- Covers the bare metal behind the driver's helmet, above the headrest of a simulator's cockpit.
- It is glued to the flat front of an aluminium bulkhead. Datum: the headrest's top, on the centre line.
- The bulkhead's visible hump narrows upward: about 280 mm wide at the datum, 200 mm at 79 mm up, and it ends near 87 mm with rounded corners.
- The headrest pulls off by hand, straight forward along two pegs, and must not catch on it.
- A helmet may lean on or knock against it.
- Six a year.

A helmet needs something soft here, and the part carries no other load, so it is a plain slab of foam. Its 20 mm thickness keeps the shell off the metal when the driver leans back.

The outline follows the hump: 256 mm wide at the foot, 184 mm at the top and 78 mm high. That leaves a narrow metal margin all round, so no edge hangs over to be peeled off. The upper corners are rounded to 25 mm like the bulkhead's. The pad sits 1 mm above the headrest, which can then slide out freely.

For six a year a cutting die would not pay, so the laser cuts the outline straight from sheet.

The part in CadQuery (millimetres):

```python
"""Head pad. The origin is the middle of its foot on the glued face, 1 mm above the headrest's top; y points up, z forward."""

import cadquery as cq

pad = (
    cq.Workplane("XY")
    .polyline([(128, 0), (92, 78), (-92, 78), (-128, 0)])
    .close()
    .extrude(20)
    .edges("|Z and <Y")
    .fillet(5)
    .edges("|Z and >Y")
    .fillet(25)
)

result = pad
```
